Please design the panel that closes the inner end of a submarine's front flange and carries the electrical fittings. 2,000 a year, in a dry, sometimes damp space.

Datum: the flange's axis, x across, z up. The flange has a 100 mm bore and six screw bosses on a 54 mm radius, at 30° and every 60° from there. The tube round it is 123 mm inside.

The panel carries:
- a 28 g camera on the axis, in front, with screws at x ±16; its back must stand 3 mm clear;
- a snap-in fuse holder, 20 x 10 mm body, for a 3 mm panel, at z 32;
- two M4 charging posts at x ±37, z 12;
- two M4 bolts at x ±24, z 32, which hold the switch module behind;
- that module's circuit board, 1.6 mm thick, its underside at z -24, with 8 mm tabs at x ±12.

Two 2 mm switch wires with 7 mm bent ends must be threaded through at x ±23, about z -39. M4 rods with nuts reach into the panel's thickness at x ±54, z 0. The 0.96 kg battery leans on the module when the bow hangs down.

Nearly everything here is a hole through a flat plate, so I mould it in ABS, drawn straight along the axis without slides. ABS also insulates the posts and the fuse.

The disc is 116 mm across, enough to surround the screws on their 54 mm radius and still clear the tube. It is 3 mm thick, as the fuse holder's clips require. Notches 11 mm wide, reaching in to x 48, clear the rods' nuts.

The board's tabs sit in slots with 0.1 mm of play all round, so the board needs no screws. The wires' window is 58 x 10.5 mm, high enough for a 7 mm bent end to go through upright. A second window, 40 x 6, passes the camera's lead.

Two 3 mm bosses hold the camera off the plate. Their 2.3 mm holes run on through it, which gives the tapping screws 6 mm of plastic. The battery's 9.4 N presses the plate onto the flange, and is small for 3 mm of ABS.

CAD program (OpenSCAD, mm):

```openscad
// Power plate, seen from the bow. The origin is on the flange's axis, in the plate's back face; x runs across, y up (the brief's z) and z forward, toward the camera.

$fn = 96;

DRAFT = 1;
MODULE_R = 54;
MODULE_ANGLES = [30:60:330];
MODULE_D = 116;
MODULE_T = 3;
POWER_BOLT = [24, 32];
POST = [37, 12];
CAMERA_SCREW_X = 16;
CAMERA_BOSS = 3;
FUSE_Z = 32;
POWER_BOARD_Z = -24;
BOARD_TAB = 8;
BOARD_TAB_X = 12;
BOARD_T = 1.6;
SIDES = [1, -1];
eps = 0.01;

function polar(r, angle) = [r * cos(angle), r * sin(angle)];

// A round solid, d across at its start, that narrows toward its end by the draft.
module peg(d, h, draft = 0) {
    cylinder(h = h, r1 = d / 2, r2 = d / 2 - h * tan(draft));
}

module disc(d, x = 0, y = 0) {
    translate([x, y]) circle(d = d);
}

module slot(length, width) {
    hull()
        for (s = SIDES)
            translate([s * (length - width) / 2, 0]) circle(d = width);
}

// The plate that closes a flange's bore, notched for the M4 rods.
// The children are its windows.
module module_plate() {
    linear_extrude(MODULE_T)
        difference() {
            circle(d = MODULE_D, $fn = 288);
            for (s = SIDES)
                translate([s * MODULE_D / 2, 0]) slot(20, 11);
            for (a = MODULE_ANGLES)
                translate(polar(MODULE_R, a)) circle(1.6);
            children();
        }
}

module window(xs, ys, r = 0) {
    offset(r = r)
        translate([xs[0] + r, ys[0] + r])
            square([xs[1] - xs[0] - 2 * r, ys[1] - ys[0] - 2 * r]);
}

// The slots for the board's tabs and the holes for the switch module's two bolts.
module power_holes() {
    half = BOARD_TAB / 2 + 0.1;
    for (s = SIDES) {
        window([s * BOARD_TAB_X - half, s * BOARD_TAB_X + half],
               [POWER_BOARD_Z - 0.1, POWER_BOARD_Z + BOARD_T + 0.1]);
        disc(4.2, s * POWER_BOLT[0], POWER_BOLT[1]);
    }
}

module windows() {
    window([-29, 29], [-45.5, -35], 4);                      // switch wires
    window([-20, 20], [-19, -13], 2);                        // camera lead
    window([-10.1, 10.1], [FUSE_Z - 5.1, FUSE_Z + 5.1]);      // fuse
}

difference() {
    union() {
        module_plate() {
            power_holes();
            windows();
            for (s = SIDES) disc(4.2, s * POST[0], POST[1]);
        }
        for (s = SIDES)
            translate([s * CAMERA_SCREW_X, 0, MODULE_T - eps])
                peg(6.4, CAMERA_BOSS + eps, DRAFT);
    }
    for (s = SIDES)
        translate([s * CAMERA_SCREW_X, 0, -eps])
            peg(2.3, MODULE_T + CAMERA_BOSS + 2 * eps, -0.5);
}
```
